A brushless motor with a plain 4 mm shaft must drive a pusher propeller. Design the piece that grips the shaft and holds the hub together; 300 a year.

Distances run aft from the face of the motor's bell.
- The shaft ends at 15 mm.
- The driver plate's hub starts at 4 mm. Its bore is a cone, 8 mm wide there, narrowing aft at 10° a side to a 6.1 mm hole.
- The blade yoke, also with a 6.1 mm hole, lies from 14.5 to 21.5 mm. A washer and an M6 lock nut follow, up to 30 mm.
- The spinner has a 6 mm pocket that ends at 37.5 mm. Its M2 screw comes in from behind and reaches forward to 31.5 mm.

Peak torque is 0.28 N m, at up to 10,000 rpm. Thrust pushes toward the motor. The shaft can't be held while the nut is turned.

The plain shaft leaves friction as the only drive. A 10° cone matches the plate's bore, and a 0.6 mm slit lets it close on the shaft as the nut draws it in. Holding 0.28 N m at a 2 mm radius with a friction of 0.15 needs 930 N of grip, or about 310 N of pull through the cone. An M6 nut gives several times that. Friction varies, so the first ones get a slip test.

The 8.5 mm head seats on the bell and takes the thrust. The 4 mm bore is 17 mm deep, 2 mm more than the shaft needs.

Over the shaft's end the wall is only 1 mm, about 14.5 mm² in section. A pull of 1 kN makes 69 MPa there, easy for 7075-T6.

Behind the M6 thread a 4.6 mm tip has flats 3.5 mm apart, for a spanner that holds the collet while the nut turns. The tip is tapped M2 for the spinner's screw. All but slit and flats is turned, so it runs true.

The part in OpenSCAD (millimetres):

```openscad
// Collet. z runs aft; z = 0 lies 13 mm aft of the bell's face, so the head seats at z = -13.

$fn = 96;
eps = 0.01;

PLATE_HUB_LONG = 9;
STUD_D = 6;
STUD_THREAD_TO = 18.5;
CONE_D = 8;
CONE_ANGLE = 10;
// a spanner holds the collet here while the lock nut turns
STUD_TIP_D = 4.6;
STUD_FLATS = 3.5;
STUD_FLATS_LONG = 4.5;
STUD_END = 23.5;
// its head seats on the motor's bell
COLLET_FROM = -13;
COLLET_HEAD_D = 8.5;
COLLET_BORE_TO = 4;
COLLET_SLIT = 0.6;
COLLET_SLIT_TO = 1;
SHAFT_D = 4;

// Where the collet's cone is d across.
function cone_at(d) = -PLATE_HUB_LONG + (CONE_D - d) / 2 / tan(CONE_ANGLE);

COLLET_PROFILE = [
    [COLLET_HEAD_D / 2, COLLET_FROM],
    [COLLET_HEAD_D / 2, cone_at(COLLET_HEAD_D)],
    [STUD_D / 2, cone_at(STUD_D)],
    [STUD_D / 2, STUD_THREAD_TO - 0.7],
    [STUD_TIP_D / 2, STUD_THREAD_TO],
    [STUD_TIP_D / 2, STUD_END]
];
COLLET_TAP_DEEP = 8;

module collet() {
    difference() {
        rotate_extrude()
            polygon(concat([[0, COLLET_FROM]], COLLET_PROFILE, [[0, STUD_END]]));

        // shaft bore
        translate([0, 0, COLLET_FROM - eps])
            cylinder(d = SHAFT_D, h = COLLET_BORE_TO - COLLET_FROM + eps);

        // M2
        translate([0, 0, STUD_END - COLLET_TAP_DEEP])
            cylinder(d = 2, h = COLLET_TAP_DEEP + eps);

        // slit
        translate([-CONE_D, -COLLET_SLIT / 2, COLLET_SLIT_TO - 20])
            cube([2 * CONE_D, COLLET_SLIT, 20]);

        // spanner flats
        for (side = [-1, 1])
            translate([0, side * (STUD_FLATS + STUD_D) / 2, STUD_END - STUD_FLATS_LONG])
                linear_extrude(STUD_FLATS_LONG + eps)
                    square(STUD_D, center = true);
    }
}

collet();
```
